A cylindrical gas trap, 31.75 mm in diameter and anodised, needs its gas, flow direction and batch shown where a fitter can read them with the trap mounted. Measured from the middle of the barrel, where a dressed weld seam should be hidden, spring clips grip from 57.5 mm outwards on both sides, and nothing may lie under them. The surface reaches 100 °C and is wiped with solvent now and then; 3,000 traps are made a year.

Paper would soak up solvent, so this is metallised polyester film, 0.1 mm thick, on a 0.02 mm layer of adhesive. The adhesive's grip at 100 °C is to be tested.

The clips leave 115 mm. A length of 90 mm, centred, covers the seam and keeps 12.5 mm clear of each clip, so hand application needn't be exact.

It wraps 358 degrees round the barrel. The remaining gap is about 0.6 mm: the ends don't overlap, so the film sticks to the barrel all round and never to itself. Laid flat, the label is a plain rectangle of about 90 × 99.6 mm, which a simple steel-rule die cuts from printed film.

CAD program (FreeCAD, mm):

```python
"""Label."""

import FreeCAD as App
import Part
from FreeCAD import Vector

BODY_D = 31.75
LABEL_L, LABEL_T, ADHESIVE = 90, 0.1, 0.02
LABEL_WRAP = 358
LABEL_R = BODY_D / 2 + ADHESIVE

profile = Part.Face(Part.makePolygon([
    Vector(LABEL_R, 0, -LABEL_L / 2),
    Vector(LABEL_R, 0, LABEL_L / 2),
    Vector(LABEL_R + LABEL_T, 0, LABEL_L / 2),
    Vector(LABEL_R + LABEL_T, 0, -LABEL_L / 2),
    Vector(LABEL_R, 0, -LABEL_L / 2),
]))
label = profile.revolve(Vector(0, 0, 0), Vector(0, 0, 1), LABEL_WRAP)

result = label
Part.show(result)
```
